Between the middle panel and the tip of a drone's right wing lies a 320 mm length that also carries the outer half of the elevon; 50 are made a year for outdoor use. From the axis of the carbon spar, a 12 x 10 mm tube, at the inboard face, x forward and y outboard, the skin's edges meet the neighbours at x 99 and -106 inboard and x 21 and -137 outboard; the spar runs aft by 36 mm and ends at y 312, and 4 mm dowels enter at x 88 and -28 inboard, 13 and -77 outboard. The elevon swings 25° each way on a 3 mm rod from x -64 to -94, 2 mm below the spar, has a nose radius of 4.3 mm, ends 301 mm along the rod and leaves a notch for a support in the first 6.6 mm; in a 4 g turn, panel and tip lift 40 N, centred at y 215.

Lift of 40 N at 215 mm bends the inboard end with 8.6 N m. The carbon spar takes this at about 98 MPa, so the panel only has to hold its shape and pass the air load to the spar. It is printed in PA12 with a 0.9 mm skin, 1 mm ribs and collars round the spar, which needs no mould for a handed, tapering part.

Two holed webs stiffen the upper skin as far as the first rib, where bending is greatest. The ribs' windows save mass and let out the powder.

Behind, a round cove follows the elevon's nose with a 0.6 mm gap, closed by a 1 mm wall. A lug 5 mm long stands in the notch, 1 mm clear of the elevon's outer half, and holds one hinge bush; a second sits just beyond the elevon's outer end. The cove runs 4 mm past that end, as a warm nylon elevon grows along the rod while the spar holds the wing's length.

CAD program (CadQuery, mm):

```python
"""Right outer wing panel, built as the left one and mirrored at the end.

The origin is the aircraft's, on its centre line at the floor; x is forward, z up, and outboard is -y in the result.
The brief's datum, the spar's axis at the inboard face, lies at (-61.7, -760, 142.7).
"""

import math
import cadquery as cq

CHORD_Z = 140  # the wing's chord plane
EDGE = 1.0  # thickness of the trailing edges
WING_WALL = 0.9
SOLID_TAIL = 15  # the skins run together over this length
WING_TOP, WING_BOTTOM = (2.6, 2.85, 2.6, 2.2, 1.7, 1.3), (3.1, 2.3, 2.3, 2.4)
WING_UP, WING_DOWN = 0.066, 0.039  # of the chord
MIDDLE_Y, OUTER_Y, TIP_Y = 436, 760, 1080  # where each panel begins
PLANFORM = [(OUTER_Y, 37, -168), (TIP_Y, -41, -199)]  # y, leading edge, trailing edge
SIDES = (1, -1)  # upper, lower skin
FAR = 600
PLAY = 0.3  # of tubes and pegs in printed sockets
PEG_D, PEG_L, PEG_SLIDE = 4, 4, 1.2
SPAR_D = 12
SPAR_ROOT = cq.Vector(0, 230, 143.5)
SPAR_END = cq.Vector(-98, 1072, 142.2)
SPAR_WAY = (SPAR_END - SPAR_ROOT).normalized()
RIB, END_RIB, ROOT_RIB, COLLAR = 1.0, 1.5, 3, 5
RIB_FLANGE = 2.75  # above and below the windows
RIBS = [866, 972]
WEBS = [0.22, 0.4]  # share of the chord; they run from the panel's root to its first rib
WEB_HOLE, WEB_PITCH = 0.6, 22
DOWEL_PLACES, DOWEL_BOSS = (0.05, 0.62), 7  # of the chord
HINGE_ROOT, HINGE_END = cq.Vector(-96, MIDDLE_Y, 140.5), cq.Vector(-156, TIP_Y, 140.5)
HINGE_WAY = (HINGE_END - HINGE_ROOT).normalized()
# Origin on the elevon's hinge, x forward, y along it.
HINGE_FRAME = cq.Plane(HINGE_ROOT, cq.Vector(HINGE_WAY.y, -HINGE_WAY.x, 0), cq.Vector(0, 0, 1)).location
HINGE_D, HINGE_ROD = 3, (-284.5, 646.5)  # the rod lies between a cap and the tip, and is drawn out at the root to change an elevon
HINGE_BUSH = (4.5, 3.04, 3)  # outside, bore, length; they are potted with the rod in them, so that they line up
ELEVON_SPAN, HINGE_LUG, COVE_GAP, COVE_LIP = (332, 626), (326, 331), 0.6, 3.8
OUTER_GAP = 4  # a warm elevon grows outward from its horn, while the spar holds the wing's length
WING_BUSHES = (HINGE_LUG[1] - HINGE_BUSH[2], ELEVON_SPAN[1] + OUTER_GAP)  # where each begins


def between(rows, at):
    """The rest of a row, read off a table at its first column."""
    a, b = rows
    return [p + (q - p) * (at - a[0]) / (b[0] - a[0]) for p, q in zip(a[1:], b[1:])]


def ordinate(u, weights):
    n = len(weights) - 1
    return math.sqrt(u) * (1 - u) * sum(w * math.comb(n, k) * u**k * (1 - u) ** (n - k) for k, w in enumerate(weights))


def wing_point(y, u, side):
    """The wing's skin at span y and chord fraction u; side 1 is the upper one."""
    nose, tail = between(PLANFORM, y)
    high = WING_UP * ordinate(u, WING_TOP) if side > 0 else WING_DOWN * ordinate(u, WING_BOTTOM)
    return cq.Vector(nose - (nose - tail) * u, y, CHORD_Z + side * ((nose - tail) * high + EDGE / 2 * u))


def section(at, wall=0.0, count=15):
    """The outline of a skin at one station; with a wall, that of the room inside it."""
    nose, tail = between(PLANFORM, at)
    chord = nose - tail
    first, last = (math.sqrt(2.8 * wall / chord), math.sqrt(1 - SOLID_TAIL / chord)) if wall else (0, 1)
    sides = []
    for side in SIDES:
        row = []
        for k in range(count):
            u = (first + (last - first) * k / (count - 1)) ** 2
            p = wing_point(at, u, side)
            if wall:
                along, span = wing_point(at, u + 1e-4, side) - p, wing_point(at + 1e-3, u, side) - p
                normal = along.cross(span).normalized()
                inward = cq.Vector(normal.x, 0, normal.z)
                p = p - inward * math.copysign(wall / inward.Length**2, inward.z * side)
            row.append(p)
        sides.append(row)
    curves = [cq.Edge.makeSpline(row, parameters=[float(k) for k in range(count)]) for row in sides]
    ends = [cq.Edge.makeLine(sides[0][k], sides[1][k]) for k in ((0, -1) if wall else (-1,))]
    return cq.Wire.assembleEdges(curves + ends)


def wing_skin(y0, y1, wall=0.0):
    return cq.Workplane(obj=cq.Solid.makeLoft([section(y, wall) for y in (y0, y1)], True))


def skin_z(x, y, side):
    nose, tail = between(PLANFORM, y)
    return wing_point(y, (nose - x) / (nose - tail), side).z


def block(xs, ys, zs):
    return cq.Solid.makeBox(*(abs(b - a) for a, b in (xs, ys, zs)), cq.Vector(min(xs), min(ys), min(zs)))


def bar(d, start, end):
    way = cq.Vector(end) - cq.Vector(start)
    return cq.Solid.makeCylinder(d / 2, way.Length, cq.Vector(start), way)


def mouth(d, at, inward, size=0.6):
    """The lead-in chamfer of a bore."""
    return cq.Solid.makeCone(d / 2 + 2 * size, d / 2 - size, 3 * size, at - inward * size, inward)


def about(middle, size):
    return middle - size / 2, middle + size / 2


def bush_pocket(s):
    return bar(HINGE_BUSH[0] + PLAY, (0, s, 0), (0, s + HINGE_BUSH[2], 0)).moved(HINGE_FRAME)


def elevon_size(s):
    """Nose radius at s along the hinge."""
    at = HINGE_ROOT + HINGE_WAY * s
    return (skin_z(at.x, at.y, 1) - skin_z(at.x, at.y, -1)) / 2


def spar_at(y):
    return SPAR_ROOT + SPAR_WAY * ((y - SPAR_ROOT.y) / SPAR_WAY.y)


def dowels_at(y):
    """Where the front and the rear dowel cross a joint between two panels."""
    return [(wing_point(y, u, 1) + wing_point(y, u, -1)) * 0.5 for u in DOWEL_PLACES]


def rib_windows(y):
    """Lightening holes between the tubes of a rib; the powder leaves through them."""
    nose, tail = between(PLANFORM, y)
    chord = nose - tail
    dowel = about(nose - chord * DOWEL_PLACES[1], DOWEL_BOSS + 2)
    spar = about(spar_at(y).x, SPAR_D + 5)
    edges = [nose - chord * 0.7, *dowel, *spar, nose - chord * 0.09]
    windows = []
    for x0, x1 in zip(edges[::2], edges[1::2]):
        if x1 - x0 > 8:
            ends = [(skin_z(x, y, 1), skin_z(x, y, -1)) for x in (x0, x1)]
            high = min(x1 - x0 - 1, *(top - bottom - 2 * RIB_FLANGE for top, bottom in ends))
            z0, z1 = (sum(end) / 2 for end in ends)
            windows.append(
                cq.Workplane("XZ", origin=((x0 + x1) / 2, y, (z0 + z1) / 2))
                .slot2D(x1 - x0, high, math.degrees(math.atan2(z1 - z0, x1 - x0)))
                .extrude(ROOT_RIB + 1, both=True)
            )
    return windows


def slab(y0, y1):
    return block((-FAR, FAR), (y0, y1), (0, FAR))


def skin_web(u, y0, y1):
    """An upright web from skin to skin at a share of the chord, with lightening holes between the ribs."""
    start, end = (cq.Vector(wing_point(y, u, 1).x, y, 0) for y in (y0, y1))
    way = end - start
    web = cq.Workplane(cq.Plane(start, way, way.cross(cq.Vector(0, 0, 1)))).rect(way.Length, FAR, centered=False)
    count = int((y1 - y0 - 2 * COLLAR) / WEB_PITCH)
    for k in range(count):
        y = (y0 + y1) / 2 + WEB_PITCH * (k - (count - 1) / 2)
        top, bottom = (wing_point(y, u, side).z for side in SIDES)
        web = web.moveTo(way.Length * (y - y0) / (y1 - y0), (top + bottom) / 2).circle(round(WEB_HOLE * (top - bottom)) / 2)
    return web.extrude(WING_WALL / 2, both=True)


def peg_hole(at, way, slide=None):
    """Round, or a slot along slide, so that the pegs of one joint don't fight each other."""
    if slide is None:
        reach = way * (PEG_L + 0.5)
        return bar(PEG_D + PLAY, at - reach, at + reach)
    return (
        cq.Workplane(cq.Plane(at, slide - way * slide.dot(way), way))
        .slot2D(PEG_SLIDE + PEG_D + PLAY, PEG_D + PLAY)
        .extrude(PEG_L + 0.5, both=True)
    )


def dowel_holes(y):
    front, rear = dowels_at(y)
    return [peg_hole(rear, SPAR_WAY), peg_hole(front, SPAR_WAY, front - rear)]


def dowel_bosses(y):
    return [block(about(at.x, DOWEL_BOSS), about(y, 2 * PEG_L + 3), (0, FAR)) for at in dowels_at(y)]


def elevon_bay(s0, s1, lug):
    """What stays solid round the elevon between s0 and s1, and what is cut away for it."""
    r0, r1 = (elevon_size(s) + COVE_GAP for s in (s0, s1))
    web = (
        cq.Workplane()
        .polyline([(r0 + RIB, s0 - 40), (r0 + RIB, s0), (r1 + RIB, s1), (r1 + RIB, s1 + 40), (-90, s1 + 40), (-90, s0 - 40)])
        .close()
        .extrude(20, both=True)
    )
    a, b = s0 - 30, s1 + OUTER_GAP
    cove = cq.Solid.makeCone(r0, r1 - 0.01, b - a).moved(cq.Plane((0, a, 0), (-1, 0, 0), (0, 1, 0)).location)
    bay = (
        cq.Workplane(obj=cove)
        .union(cq.Workplane(obj=block((-90, COVE_LIP), (a, b), (-20, 20))))
        .cut(bar(HINGE_BUSH[0] + 2.5, (0, lug[0], 0), (0, lug[1], 0)))
        .cut(block((0, 9), lug, about(0, HINGE_D + 2.4)))
    )
    return web.val().moved(HINGE_FRAME), bay.val().moved(HINGE_FRAME)


def wing_panel(y0, y1, solid, cuts):
    """Skin, ribs, webs and spar collars between two stations; solid is what else stays inside it."""
    plates = [slab(y0 - 1, y0 + END_RIB), slab(y1 - END_RIB, y1 + 1), *(slab(*about(y, RIB)) for y in RIBS)]
    lengths = [(y, COLLAR * (1 if y in RIBS else 2)) for y in (y0, *RIBS, y1)] + [(SPAR_END.y, 3 * COLLAR)]
    collars = [block(about(spar_at(y).x, SPAR_D + 3.6), about(y, length), (0, FAR)) for y, length in lengths]
    webs = [skin_web(u, y0, RIBS[0]) for u in WEBS]

    room = wing_skin(y0, y1, WING_WALL)
    for feature in [*plates, *collars, solid, *dowel_bosses(y0), *dowel_bosses(y1), *webs]:
        room = room.cut(feature)

    panel = wing_skin(y0, y1).cut(room)
    for y in (y0, *RIBS, y1):
        for window in rib_windows(y):
            panel = panel.cut(window)
    panel = (
        panel.cut(bar(SPAR_D + PLAY, SPAR_ROOT, SPAR_END + SPAR_WAY))
        .cut(bar(HINGE_D + PLAY, (0, HINGE_ROD[0] - 5, 0), (0, HINGE_ROD[1] + 9, 0)).moved(HINGE_FRAME))
        .cut(mouth(SPAR_D + PLAY, spar_at(y0), cq.Vector(0, 1, 0), 0.4))
    )
    for cut in [*dowel_holes(y0), *(peg_hole(at, SPAR_WAY) for at in dowels_at(y1)), *cuts]:
        panel = panel.cut(cut)
    return panel


web, bay = elevon_bay(*ELEVON_SPAN, lug=HINGE_LUG)
part = wing_panel(OUTER_Y, TIP_Y, web, [bay, *(bush_pocket(s) for s in WING_BUSHES)])

result = part.mirror("XZ")
```
